- A spring contact that brings the voltage of a fuse's cap to a small lamp board, through a soldered joint.
- Datum: the board's front face; distances "down" from the middle of its plated slot, 3.2 × 1 mm. The board is 1 mm thick.
- Cap: a cylinder 14.3 mm across, its near side 5.05 mm in front of the board, from 2 to 14 mm down. The fuse slides past lengthwise when changed.
- The cap can sit 0.65 mm nearer or farther; contact must hold throughout.
- Another live contact leaves the board 16.3 mm down: keep 8 mm of air to it.
- Current about 1 mA at up to 690 V; warm indoor air.
- 150,000 a year.

With 8 mm of air to keep, the leaf may reach only about 8 mm down. That is a short arm for 1.3 mm of play, so the strip has to be thin: phosphor bronze, 0.15 mm thick and 4 mm wide, tinned for solder.

It stands 3 mm off the board, turns down and touches the cap 6.5 mm below the slot. The standoff bends too, and the rate is about 0.55 N/mm. As drawn, the leaf overlaps the cap by 0.24 mm, and would miss a cap 0.65 mm farther away by 0.4 mm. So where the leaf turns down the die must bend it only 80°, not 90° as drawn, which leans it toward the cap, adds 1.1 mm and gives 1.34 mm of spring and 0.74 N. With the cap farthest away some 0.38 N remains.

With the cap nearest it presses with 1.1 N, and the 3 mm solder tab sees 1.1 × 6.5/0.01125 = 640 MPa. Only spring-hard strip will do, and this needs a test.

The toe turns back so that a sliding fuse does not catch it. Bends have a radius of two thicknesses.

CAD program (OpenSCAD, mm):

```openscad
// Short leaf, drawn with 90° where it turns down; the die must bend it only 80° there.
// The board's front face is at x = 1.3, the middle of its slot at z = 23.5; down is -z.

$fn = 96;

FUSE_D = 14.3;
FUSE_U = 13.5;
BOARD_T = 1;
BOARD_U = 1.3;
LEAF_BEND = 2;
LEAF_W = 4;
LEAF_U = 4.35;
LEAF_NIP = 0.3;
LEAF_RAMP = 4;
LEAF_TOE = [0.9, 1.4];
SHORT_LEAF = [23.5, 17, 0.15, 3];  // root, tip, thickness, pin width

// Heading of the path's leg i, and the unit vectors along and left of a heading.
function heading(path, i) =
    let (d = path[i + 1] - path[i]) atan2(d[1], d[0]);
function along(a) = [cos(a), sin(a)];
function left(a) = [-sin(a), cos(a)];

// Points of one bend, shifted to the left of the middle line.
function bend(corner, a0, a1, radius, shift) =
    let (
        turn = a1 - a0,
        s = sign(turn),
        centre = corner - radius * tan(abs(turn) / 2) * along(a0) + s * radius * left(a0),
        steps = ceil(abs(turn) * $fn / 360)
    )
    [for (k = [0 : steps]) centre + (shift - s * radius) * left(a0 + turn * k / steps)];

// One side of a strip with rounded bends.
function strip_side(path, radius, shift) =
    let (last = len(path) - 1)
    [
        path[0] + shift * left(heading(path, 0)),
        for (i = [1 : last - 1])
            each bend(path[i], heading(path, i - 1), heading(path, i), radius, shift),
        path[last] + shift * left(heading(path, last - 1))
    ];

// Section of a strip bent along a middle line.
module bent(path, thickness, radius) {
    upper = strip_side(path, radius + thickness / 2, thickness / 2);
    lower = strip_side(path, radius + thickness / 2, -thickness / 2);
    polygon(concat(upper, [for (i = [len(lower) - 1 : -1 : 0]) lower[i]]));
}

function leaf_path(root, tip, thickness) =
    let (touch = FUSE_U - FUSE_D / 2 + LEAF_NIP - thickness / 2)
    [
        [BOARD_U - BOARD_T - 1, root],
        [LEAF_U, root],
        [LEAF_U, tip + LEAF_RAMP],
        [touch, tip],
        [touch - LEAF_TOE[0], tip - LEAF_TOE[1]]
    ];

module make_leaf(root, tip, thickness, pin_w) {
    difference() {
        rotate([90, 0, 0])
            linear_extrude(LEAF_W, center = true)
                bent(leaf_path(root, tip, thickness), thickness, LEAF_BEND * thickness);

        // solder pin
        for (side = [0, 1])
            mirror([0, side, 0])
                translate([-3, pin_w / 2, root - 1])
                    cube([BOARD_U + 3, LEAF_W - pin_w / 2, 2]);
    }
}

make_leaf(SHORT_LEAF[0], SHORT_LEAF[1], SHORT_LEAF[2], SHORT_LEAF[3]);
```
